Where the power lead enters a servo motor, this piece must seal round its jacket to IP65 and hold it against a pull. The place gets as hot as the motor's frame, about 110 °C.

The jacket is 7 across. Take the end face of the fixed brass neck as zero, outward along the lead. The neck's end is a flat ring from 7.2 to 9 across. A nut screws over the neck and closes round your part. When it is tight, the room inside it is 9.2 across from 0 to 2.2, then narrows in a cone to 7.5 at 3.0. The nut can travel 0.4 further if the jacket is thin. Fitters slide your part along the lead by hand. Each motor has one, so 50,000 a year.

The rubber is FKM for the 110 °C. It is pressed and cured as a plain sleeve in a mould that parts on its wide end, so no flash line crosses the cone.

The bore is 7, the jacket's own size, and the outside 9.2, the nut's bore, which leaves a 1.1 wall. With the nut's bore full, the rubber is driven inward onto the jacket.

The length decides the seal. The tight room is 3.0 long and the sleeve 3.9, so the nut shortens it by 0.9, or 23%. The neck's flat end backs it, while the cone at the other end wedges it onto the jacket. That cone has the nut's own slope, from 9.2 to 7.5 over 0.8, so it bears on its whole face from the first turn.

CAD program (OpenSCAD, mm):

```openscad
// Power gland insert.

$fn = 96;

POWER_LEAD_D = 7;
NUT_BORE = 9.2;
NUT_BORE_L = 7.6;
NUT_CONE_L = 8.4;
LIP_PLAY = 0.25;
NECK_IN = 5.4;  // how far a neck reaches into its nut
INSERT_SQUEEZE = 0.9;  // the power gland's insert is so much longer than its room between the neck and the tight nut

// Where the nut bears on the insert, as [radius, z] from the nut's mouth.
function gland_cone(cable) = [
    [NUT_BORE / 2, NUT_BORE_L],
    [cable / 2 + LIP_PLAY, NUT_CONE_L]
];

module insert(cable, squeeze) {
    rotate_extrude()
        polygon(concat(
            [
                [cable / 2, NECK_IN - squeeze],
                [NUT_BORE / 2, NECK_IN - squeeze]
            ],
            gland_cone(cable),
            [[cable / 2, NUT_CONE_L]]
        ));
}

insert(POWER_LEAD_D, INSERT_SQUEEZE);
```
